- One sheet of the outer ring of a motor's stator. It closes the magnetic path between twelve teeth and is also the motor's outer wall. Datum: shaft axis, y up, in mm.
- Teeth: a separate star, 6.6 wide at the tips, reaching radius 36.6, every 30° from the top. The top tooth carries a tongue 2 wide to radius 37.4. The star is lowered in axially and bonded with resin.
- Four M5 clamping bolts pass at (±37.5, ±23), and a 4 mm spring pin at (23, 37.5).
- Mounting screw heads, 10 across, sit on a 100 circle at 45° and must stay reachable.
- Flux alternates at 270 Hz. The ring carries up to 0.58 of one tooth's flux.
- The sheets must hold together as a pack before clamping.
- 1,216,000 a year.

More than a million sheets a year call for a progressive die. M400-50A, 0.5 mm thick, is a fair balance of iron loss and cost at 270 Hz.

At the teeth's flux density the ring needs 0.58 × 6.6 = 3.8 mm of section. The thinnest place, behind the teeth at the side flats, has 5.35 mm. The outline is an 89 mm round cut to 84 mm over those flats. Its 44.5 mm radius stays just inside the screw heads, which begin at 45 mm.

Lobes of 6.5 mm radius leave 3.75 mm of steel outside each 5.5 mm bolt hole.

The tooth pockets leave 0.05 mm at the tips, for a short magnetic gap, and 0.15 mm at the flanks, for resin and easy entry. Four half-sheared pegs, 0.02 mm larger than the pits they enter, lock each sheet to the next.

The model, in CadQuery:

```python
"""Yoke lamination."""

import math
import cadquery as cq

BODY_D, BODY_FLATS = 89, 84
LOBE_FAR, LOBE_NEAR, LOBE_R, LOBE_BLEND = 37.5, 23, 6.5, 2
BODY_TOP = LOBE_FAR + LOBE_R
PAD_HALF = LOBE_NEAR + LOBE_R
FLUTES, FLUTE_R = (19.5, 22.3), 0.5  # grooves along the top and the underside
CLEARANCE = {3: 3.4, 4: 4.5, 5: 5.5}
TIE_BOLTS = [(sx * LOBE_FAR, sy * LOBE_NEAR) for sy in (1, -1) for sx in (1, -1)]
TOP_LOBES = [(sx * LOBE_NEAR, sy * LOBE_FAR) for sy in (1, -1) for sx in (1, -1)]
DOWEL = TOP_LOBES[0]
DOWEL_D = 4
SHEET = 0.5  # with its insulating coat
INTERLOCK_D, INTERLOCK_H, INTERLOCK_GRIP = 1.5, 0.3, 0.02
YOKE_INTERLOCK = (13.5, 38.1)
TEETH = 12
HALF_SLOT = 180 / TEETH
TOOTH_W = 6.6
YOKE_INSIDE = 36
TOOTH_SEAT = 0.6
TIP_GAP = 0.05
FLANK_GAP = 0.15
TONGUE_W, TONGUE_H = 2, 0.8  # on the top tooth, to clock the star
YOKE_INTERLOCKS = [(sx * YOKE_INTERLOCK[0], sy * YOKE_INTERLOCK[1]) for sx in (1, -1) for sy in (1, -1)]


def is_root(vertex):
    """Whether a corner is where a lobe or a pad side meets the round body."""
    c = vertex.Center()
    return abs(math.hypot(c.x, c.y) - BODY_D / 2) < 1e-4 and abs(c.x) < BODY_FLATS / 2 - 1e-3


def body_outline():
    """The body's section."""
    pad = cq.Sketch().rect(2 * PAD_HALF, 2 * BODY_TOP).vertices().fillet(LOBE_R).reset()
    return (
        cq.Sketch()
        .circle(BODY_D / 2)
        .rect(BODY_FLATS, 2 * BODY_TOP - 2, mode="i")
        .face(pad)
        .push(TIE_BOLTS)
        .circle(LOBE_R)
        .reset()
        .clean()
        .vertices()
        .filter(is_root)
        .fillet(LOBE_BLEND)
        .reset()
    )


flutes = (
    cq.Workplane("XY")
    .pushPoints([(sx * x, sy * BODY_TOP) for x in FLUTES for sx in (1, -1) for sy in (1, -1)])
    .circle(FLUTE_R)
    .extrude(SHEET)
)

# the bore has a flat behind each tooth and a corner in the middle of each slot
bore_r = YOKE_INSIDE / math.cos(math.radians(HALF_SLOT))
bore_angles = [math.radians((2 * i + 1) * HALF_SLOT) for i in range(TEETH)]
bore = (
    cq.Workplane("XY")
    .polyline([(bore_r * math.cos(a), bore_r * math.sin(a)) for a in bore_angles])
    .close()
    .extrude(SHEET)
)
seats = (
    cq.Workplane("XY")
    .polarArray(YOKE_INSIDE, 0, 360, TEETH)
    .rect(2 * (TOOTH_SEAT + TIP_GAP), TOOTH_W + 2 * FLANK_GAP)
    .extrude(SHEET)
    .edges("|Z")
    .fillet(0.25)
)
tongue = (
    cq.Workplane("XY")
    .center(0, YOKE_INSIDE + TOOTH_SEAT)
    .rect(TONGUE_W + 2 * FLANK_GAP, 2 * (TONGUE_H + FLANK_GAP))
    .extrude(SHEET)
    .edges("|Z")
    .fillet(0.25)
)
bolt_holes = cq.Workplane("XY").pushPoints(TIE_BOLTS).circle(CLEARANCE[5] / 2).extrude(SHEET)
dowel_hole = cq.Workplane("XY").pushPoints([DOWEL]).circle(DOWEL_D / 2).extrude(SHEET)

pegs = (
    cq.Workplane("XY")
    .pushPoints(YOKE_INTERLOCKS)
    .circle((INTERLOCK_D + INTERLOCK_GRIP) / 2)
    .extrude(-INTERLOCK_H)
)
dimples = (
    cq.Workplane("XY", origin=(0, 0, SHEET))
    .pushPoints(YOKE_INTERLOCKS)
    .circle(INTERLOCK_D / 2)
    .extrude(-INTERLOCK_H)
)

result = (
    cq.Workplane("XY")
    .placeSketch(body_outline())
    .extrude(SHEET)
    .cut(flutes)
    .cut(bore)
    .cut(seats)
    .cut(tongue)
    .cut(bolt_holes)
    .cut(dowel_hole)
    .union(pegs)
    .cut(dimples)
)
```
